Two people lift a 50 kg robot by grips on its pelvis, and in the worst case only two of the four grips are in use, so count on 245 N on one, pulling straight up. Each grip stands upright on a flat plate, 6 mm thick, that can be reached from behind. Its two fixing points are 100 mm apart, one above the other. A gloveless hand must close round it, and it may stand out 45 mm from the plate at most. Eighty are needed a year.

A U bent from one rod gives a smooth grip without joints. With 9 mm rod and its middle line 34 mm off the plate, fingers have 29.5 mm behind the bar and 91 mm between the legs, enough for four. It stands out 38.5 mm.

Lifting pulls along the bar and bends the legs at the plate. If the corners gave no help, each leg would see 122 N x 34 mm = 4.2 N m, or about 61 MPa beside its threaded hole. That is roughly half the yield of 6061-T4.

T4 is chosen for the bends. At a radius of 14 mm the outer fibre stretches by 4.5 / 14 = 32%, too much for T6 and beyond T4 as well, which breaks at about 22% in a tensile test. As drawn, the bends are likely to crack. Before it is made, the rod must change to annealed stainless steel 1.4301, again 9 mm, which stretches by 45% and yields at 190 MPa or more; that adds about 50 g a grip. The first bends must still be looked over for cracks.

Both ends are tapped M4. Countersunk screws come through the plate from behind and leave its inner face flat. The rod is left bare.

CAD program (FreeCAD, mm):

```python
"""Handle. The plate's outer face is y = -33, the grip stands out toward -y, and z is the height above the floor under the robot."""

import math
import FreeCAD as App
import Part
from FreeCAD import Vector

Y = Vector(0, 1, 0)

THREADS = {4: 0.7}  # pitch
SIDE = 54  # the square of the case
PELVIS_PLATE = 6
PELVIS_FACE = SIDE / 2 + PELVIS_PLATE
HANDLE_ROD, HANDLE_REACH, HANDLE_ENDS, HANDLE_BEND = 9, 67, (813, 913), 14
SCREW_D, SCREW_LENGTH = 4, 12


def tapped(shape, d, depth, face):
    """The thread, and below it two pitches of tap drill."""
    pitch = THREADS[d]
    core = Part.makeCylinder((d - pitch) / 2, depth + 2 * pitch, face, -Y)
    thread = Part.makeCylinder(d / 2, depth, face, -Y)
    return shape.cut(core).cut(thread)


def handle_path():
    (low, high), y, out, r = HANDLE_ENDS, -PELVIS_FACE, -HANDLE_REACH, HANDLE_BEND
    k = r * (1 - math.sqrt(0.5))  # from the corner's sides to the middle of the bend
    edges = [
        Part.LineSegment(Vector(0, y, low), Vector(0, out + r, low)),
        Part.Arc(Vector(0, out + r, low), Vector(0, out + k, low + k), Vector(0, out, low + r)),
        Part.LineSegment(Vector(0, out, low + r), Vector(0, out, high - r)),
        Part.Arc(Vector(0, out, high - r), Vector(0, out + k, high - k), Vector(0, out + r, high)),
        Part.LineSegment(Vector(0, out + r, high), Vector(0, y, high)),
    ]
    return Part.Wire([e.toShape() for e in edges])


section = Part.Wire([Part.makeCircle(HANDLE_ROD / 2, Vector(0, -PELVIS_FACE, HANDLE_ENDS[0]), -Y)])
handle = handle_path().makePipeShell([section], True, False)

# threads two pitches deeper than the screws reach
for z in HANDLE_ENDS:
    depth = SCREW_LENGTH - PELVIS_PLATE + 2 * THREADS[SCREW_D]
    handle = tapped(handle, SCREW_D, depth, Vector(0, -PELVIS_FACE, z))

result = handle
Part.show(result)
```
